The last cleat in a nailer's magazine is pushed by a finger fixed to a sliding knob. Design the finger so that a thumb can lift it out of the track, to let a new strip pass.

Datum: u from the drive axis, w up that axis, y out from the track's inner wall. The knob's two pegs end at y 6.75, at u 41 and 61, w 42, and take 2.9 mm screws. The cleats' shanks fill y 0.2 to 3.1. On the inner wall, two ribs at w 36.25 and 47.75 stand at y 0 for the finger to slide on. It works in a channel 21 mm wide whose outer wall is at y 7, with a 6.8 mm slot along w 42 to the outside. Ahead of the channel, from u 0.85 to 3.65, stands the gate, whose window lets the finger through only from y -0.3 to 3.6.

At rest the blade's channel begins at u 0.85; the finger must never enter it, and parts scatter by 0.5 mm. The feed force is 6.6 N. 4,000 a year.

It has to push, spring and be lifted thousands of times, so one strip of hard 301 stainless, 0.38 mm thick, does all three. It is laser cut and then formed; the slope is bent further than it sits, so that it bears on the ribs.

A flat part, 31 x 16 mm, is screwed to the pegs. From there the strip slopes at 12° to the inner wall and forks into two prongs, 4.5 mm wide, one on each rib. Their ends turn up into hooks 3.1 mm high, which cover the cleat's shank. The hooks stop 0.75 mm short of the blade's channel, more than the scatter.

Between the prongs a 5 mm tab turns outward through the slot, and its end is curled for the thumb. With the knob drawn back, lifting the finger by 6.5° raises the hooks about 3.7 mm, clear of the cleats and still inside the channel. The knob must come back at least 3 mm first: at rest the hooks stand in the gate's window, where they can rise only 0.5 mm. Bends have an inside radius of 1.6 mm, four times the thickness.

CAD program (FreeCAD, mm):

```python
"""Finger. Its origin is at u 34, y 6.75, w 42 of the brief's datum; here x runs toward the drive axis, y down along it and z toward the track's inner wall. Its flat part lies on z = 0 and ends at x = 0. Two sprung prongs bear on the magazine's ribs, and their hooks span the track; between them the tab turns outward."""

from math import asin, atan2, cos, degrees, radians, sin, sqrt
import FreeCAD as App
import Part
from FreeCAD import Vector

CHANNEL_T = 1.7
GATE_U = CHANNEL_T / 2
RACE_Y = 7
KNOB_U = 36
KNOB_L = 30
KNOB_SCREWS = (5, 25)
FINGER_T, FINGER_B, FINGER_R, FINGER_HOOK, FINGER_GAP = 0.38, 16, 1.6, 3.1, 0.75  # the gap keeps the hooks out of the blade's way
FORK = 16
PRONG_B = 4.5
TAB_B = 5
TAB_L = 17
TAB_LEAN = 20
TAB_CURL = 150
BACK = Vector(0, 1, 0)
FINGER_Y = RACE_Y - 0.25  # the finger's outer face, where the knob's pegs end
FINGER_FLAT, FINGER_HOLES = KNOB_L + 1, [(-2 - u, 0) for u in KNOB_SCREWS]
BEND_R = FINGER_R + FINGER_T / 2
HOOK = Vector(KNOB_U - 2 - GATE_U - FINGER_GAP, FINGER_Y, 0) - Vector(1, 2, 0) * (FINGER_R + FINGER_T)  # from one bend's centre to the other's
FINGER_ANGLE = degrees(atan2(HOOK.y, HOOK.x) + asin(2 * BEND_R / HOOK.Length))
FINGER_REACH, FINGER_LIP = sqrt(HOOK.Length ** 2 - 4 * BEND_R ** 2), FINGER_HOOK - FINGER_R - FINGER_T
TAB_BEND, TAB_RELIEF, TAB_END = 90 + FINGER_ANGLE + TAB_LEAN, 1, 2


def polar(length, heading):
    """The step of the given length at heading, in degrees from x toward z."""
    return Vector(length * cos(radians(heading)), 0, length * sin(radians(heading)))


def bend(heading, turn):
    """The step from start to end of a bend that sets out at heading and turns left by turn, in degrees."""
    chord = 2 * BEND_R * sin(radians(abs(turn) / 2))
    return polar(chord, heading + turn / 2)


def strip(start, heading, width, legs):
    """A bent strip whose middle sets out from start at heading. Each leg is a straight length and the turn that follows it."""
    side = BACK * (width / 2)
    up = polar(FINGER_T / 2, heading + 90)
    section = Part.makePolygon([
        start - side - up,
        start + side - up,
        start + side + up,
        start - side + up,
        start - side - up,
    ])
    edges = []
    for length, turn in legs:
        end = start + polar(length, heading)
        edges.append(Part.LineSegment(start, end).toShape())
        start = end
        if turn:
            end = start + bend(heading, turn)
            edges.append(Part.Arc(start, start + bend(heading, turn / 2), end).toShape())
            start = end
            heading += turn
    return Part.Wire(edges).makePipeShell([section], True, False)


fork = Vector(0, 0, FINGER_T / 2) + bend(0, FINGER_ANGLE) + polar(FORK, FINGER_ANGLE)
tab = strip(
    fork,
    FINGER_ANGLE,
    TAB_B,
    [(TAB_RELIEF, -TAB_BEND), (TAB_L, TAB_CURL), (TAB_END, 0)],
)

finger = strip(
    Vector(-FINGER_FLAT, 0, FINGER_T / 2),
    0,
    FINGER_B,
    [(FINGER_FLAT, FINGER_ANGLE), (FINGER_REACH, -90 - FINGER_ANGLE), (FINGER_LIP, 0)],
)
gap_b = FINGER_B - 2 * PRONG_B
gap = Part.makeBox(FINGER_REACH, gap_b, FINGER_B, Vector(0, -gap_b / 2, -FINGER_B / 2))
gap.Placement = App.Placement(fork, App.Rotation(BACK, -FINGER_ANGLE))
finger = finger.cut(gap)
finger = finger.fuse(tab)
for x, y in FINGER_HOLES:
    finger = finger.cut(Part.makeCylinder(3.2 / 2, FINGER_T + 2, Vector(x, y, -1)))

result = finger.removeSplitter()
Part.show(result)
```
